A folding aircraft's arm is held open or shut by two face cams, and this is the one that turns with the arm while sliding along the hinge. It runs on a 3 mm steel pin, in a bore that is 8.17 mm across at its tightest, with three flats 3.48 mm from the axis. Below it a fixed cam shows three crests, 2.3 mm high with 54 degree ramps and 6 degree lands. A spring of 6.6 mm outside diameter presses from behind with 26 to 43 N. Its far seat is 12.2 mm above the fixed cam's valleys, and it wants 7.7 mm of length when the arm rests with the ramps 0.6 mm up. The crests must stand in line with the middles of the flats. The joint has to resist a rotor torque of 33 N mm, and assemblers must not be able to fit the piece at a wrong angle. Yearly need: 240,000.

The cam slides under load on the pin, the bore and its own mate, so I choose acetal, which runs with little friction, and mould it with the lobes in the cavity.

Three lobes repeat every 120 degrees. Three flats repeat with them, so each of the three turns at which the cam drops into the bore is right. It also goes in upside down, but then its flat back rides on the mate's crests and the arm swings without a snap. So the piece as drawn misses the brief: it can still be fitted wrongly. Its back must get a collar round the bore, 4.4 mm across and 2.5 mm high, which stands inside the spring's 4.8 mm. Upside down, the collar lands on the mate's crests and leaves the spring 12.2 - 2.3 - 2.5 - 1.6 - 2.3 = 3.5 mm. Its 5.25 coils of 0.9 mm wire, the two end coils included, need 4.7 mm even when pressed solid, so the hull won't close over the hinge. Until the collar is there, the assembler must see the lobes face out and feel the arm snap. At 3.4 mm from the axis the flats leave 0.08 mm to slide. The bore is 3.2 mm on the 3 mm pin.

The ramps match the mate's: 2.3 mm over 54 degrees, or 2.44 mm per radian. With 26 N behind them they hold 63 N mm before friction, nearly twice the rotor's torque.

From the valleys to the spring's near end there is 12.2 - 7.7 = 4.5 mm, less 0.6 mm of lift. That leaves 3.9 mm: a 1.6 mm disc and the lobes. The back edge and the bore are chamfered by 0.3 mm, so the cam enters easily.

CAD program (build123d, mm):

```python
"""Hinge cam. It slides in the arm's bore, and turns with it.

Drawn upside down: z = 0 is its back, where the spring bears, and the lobes point up.
"""

import math
from build123d import *

DRAFT = 0.8
HINGE_PIN_D = 3
CAM_D, CAM_FLAT, CAM_H, CAM_RISE, CAM_LOBES, CAM_LAND = 8, 3.4, 1.6, 2.3, 3, 6  # a flat for each lobe, so a cam is right at each of the three turns at which it goes in, lobes toward the fixed cam
CAM_PLAY = 0.2
CAM_RAMP = 180 / CAM_LOBES - CAM_LAND


def slope(height, draft=DRAFT):
    return abs(height) * math.tan(math.radians(draft))


def outline(corners, grow=0, z=0):
    """A closed wire through corners (x, y, radius), moved outward by grow."""
    if sum(a[0] * b[1] - b[0] * a[1] for a, b in zip(corners, corners[1:] + corners[:1])) < 0:
        corners = corners[::-1]
    points, bends = [Vector(c[0], c[1], z) for c in corners], []
    for k, point in enumerate(points):
        come, go = (point - points[k - 1]).normalized(), (points[(k + 1) % len(points)] - point).normalized()
        turn = math.atan2(come.cross(go).Z, come.dot(go))
        out = (come + go).normalized().cross(Vector(0, 0, 1))
        tip = point + out * (grow / math.cos(turn / 2))
        r = math.copysign(max(corners[k][2] + grow * math.copysign(1, turn), 0.2), turn) if corners[k][2] else 0
        run = r * math.tan(turn / 2)
        bends.append((tip - come * run, tip - out * (r / math.cos(turn / 2) - r), tip + go * run))
    edges = []
    for bend, following in zip(bends, bends[1:] + bends[:1]):
        if (bend[0] - bend[2]).length > 1e-6:
            edges.append(Edge.make_three_point_arc(*bend))
        edges.append(Edge.make_line(bend[2], following[0]))
    return Wire(edges)


def drafted(corners, z0, z1, grow=0, draft=DRAFT, on=Plane.XY):
    """A prism that has its size at z0 and narrows toward z1."""
    return on * Solid.make_loft([outline(corners, grow, z0), outline(corners, grow - slope(z1 - z0, draft), z1)], ruled=True)


def peg(d, z0, z1, at=(0, 0), draft=DRAFT, on=Plane.XY):
    """A round boss or core pin that has its size at z0 and narrows toward z1."""
    foot = Plane((at[0], at[1], z0), z_dir=(0, 0, z1 - z0))
    if not draft:
        return on * Solid.make_cylinder(d / 2, abs(z1 - z0), foot)
    return on * Solid.make_cone(d / 2, d / 2 - slope(z1 - z0, draft), abs(z1 - z0), foot)


def rod(d, z0, z1, at=(0, 0), on=Plane.XY):
    return peg(d, z0, z1, at, 0, on)


def countersink(d, z, depth, at=(0, 0)):
    """The lead-in of a hole whose mouth is at z; it lies above z if depth is positive."""
    return peg(d + 2 * abs(depth), z, z + 1.2 * depth, at, 45)


UP = (Align.CENTER, Align.CENTER, Align.MIN)
CUT = Mode.SUBTRACT


def cam_room(play, z0, z1, draft=0):
    """The cam's section, round with a flat at each lobe."""
    reach = 2 * CAM_FLAT + play
    flats = [(reach * math.cos(a), reach * math.sin(a), 0) for a in (math.radians(60 + 120 * k) for k in range(CAM_LOBES))]
    with BuildPart() as room:
        add(peg(CAM_D + play, z0, z1, draft=draft))
        add(drafted(flats, z0 - 0.1, z1 + 0.1, 0, draft), mode=Mode.INTERSECT)
    return room.part


def cam_lobes(z):
    """Three teeth with helical flanks, standing on the height z."""
    with BuildPart() as lobe:
        for step in range(7):
            half = CAM_LAND / 2 + CAM_RAMP * (1 - step / 6)
            with BuildSketch(Plane.XY.offset(z + CAM_RISE * step / 6)):
                with BuildLine():
                    inner, outer = (CenterArc((0, 0), r, -half, 2 * half) for r in (1, CAM_D / 2 + 0.5))
                    Line(inner @ 0, outer @ 0)
                    Line(inner @ 1, outer @ 1)
                make_face()
        loft()
    return [Rot(0, 0, 360 * k / CAM_LOBES) * lobe.part for k in range(CAM_LOBES)]


with BuildPart() as cam:
    Cylinder(CAM_D, CAM_H, align=UP)
    add(cam_lobes(CAM_H))
    add(cam_room(0, 0, 10), mode=Mode.INTERSECT)
    chamfer(cam.faces().sort_by(Axis.Z)[0].outer_wire().edges(), 0.3)
    add([rod(HINGE_PIN_D + CAM_PLAY, -1, 10), countersink(HINGE_PIN_D + CAM_PLAY, -0.01, 0.3)], mode=CUT)

result = cam.part
```
